A gearbox hangs under a carriage plate, and its pinion runs in a module 4 rack above. Welded and bolted parts stack up between the two, so the fitter must be able to set the tooth mesh. This part sits between gearbox and plate.

- The plate is 59 mm thick, with a 120 mm bore. From below, a recess of 133 mm diameter is 6 mm deep.
- The gearbox has a 99.95 mm pilot that goes up through the bore. Its 250 by 200 mm flange is drawn against the plate's underside by M16 screws in 17.5 mm holes.
- The pinion must move at least 0.5 mm toward or away from the rack, and stay put once the screws are tight.
- Setting is done by hand from above the plate. The pinion's underside is 140 mm above the plate's underside.
- 12 a year.

Slotted holes would let the gearbox wander while it is being set. An eccentric ring guides it instead: the outside is 119.9 mm and turns in the plate's bore, while the 100 mm bore for the pilot is 0.6 mm off centre. It starts with the offset along the rack, so a turn of 75° either way moves the pinion 0.58 mm in or out. It also shifts along the rack, 0.73 mm in all, which the flange's holes just allow with their 0.75 mm.

A collar of 132 by 6 mm fills the recess, and the gearbox's flange keeps it there. The collar is only flush with the plate, so it may stay loose by a few hundredths. What holds the setting is the flange, which four M16 screws press on the plate: at 50 kN a screw and a friction of 0.1 it bears 20 kN, and the drive's peak force at the rack is 12 kN. The ring can't turn without moving the gearbox, so no other lock is needed. The ring is 75 mm long and stands 16 mm out of the plate. Four 8 mm holes in that rim take a hook spanner.

It is turned from C45 tube; the bore is then cut off centre on the mill. The wall stays over 9 mm at its thinnest. Blackening keeps rust off the sliding fit.

CAD program (CadQuery, mm):

```python
"""Mesh ring. Turned with a hook spanner, its eccentric bore sets the pinion into the rack; the gearbox's flange, screwed to the plate, then holds the setting and keeps the collar in its recess."""

import cadquery as cq

LEAD_IN = 0.8
WIDE_SLIP = 0.1
CARRIAGE_T = 59
GEARBOX_PILOT = 100
MESH_RING, MESH_COLLAR, MESH_THROW, MESH_GRIP = 120, (132, 6), 0.6, 16

(collar, t), d, top = MESH_COLLAR, MESH_RING - WIDE_SLIP, CARRIAGE_T + MESH_GRIP

ring = (
    cq.Workplane("XY")
    .circle(collar / 2)
    .extrude(t)
    .faces("<Z")
    .edges()
    .chamfer(0.5)
    .union(cq.Workplane("XY").circle(d / 2).extrude(top))
    .faces(">Z")
    .edges()
    .chamfer(LEAD_IN)
)

# A bore that centres the gearbox, with its lead-in
bore = cq.Workplane("XY", origin=(0, -MESH_THROW, 0)).circle(GEARBOX_PILOT / 2).extrude(top)
ring = ring.cut(bore).faces("<Z").edges(cq.selectors.RadiusNthSelector(0)).chamfer(LEAD_IN)

# Holes for the hook spanner, each pair drilled straight across the ring
spanner = cq.Workplane("YZ", origin=(0, 0, top - MESH_GRIP / 2)).circle(8 / 2).extrude(MESH_RING / 2, both=True)
for angle in (45, 135):
    ring = ring.cut(spanner.rotate((0, 0, 0), (0, 0, 1), angle))

result = ring
```
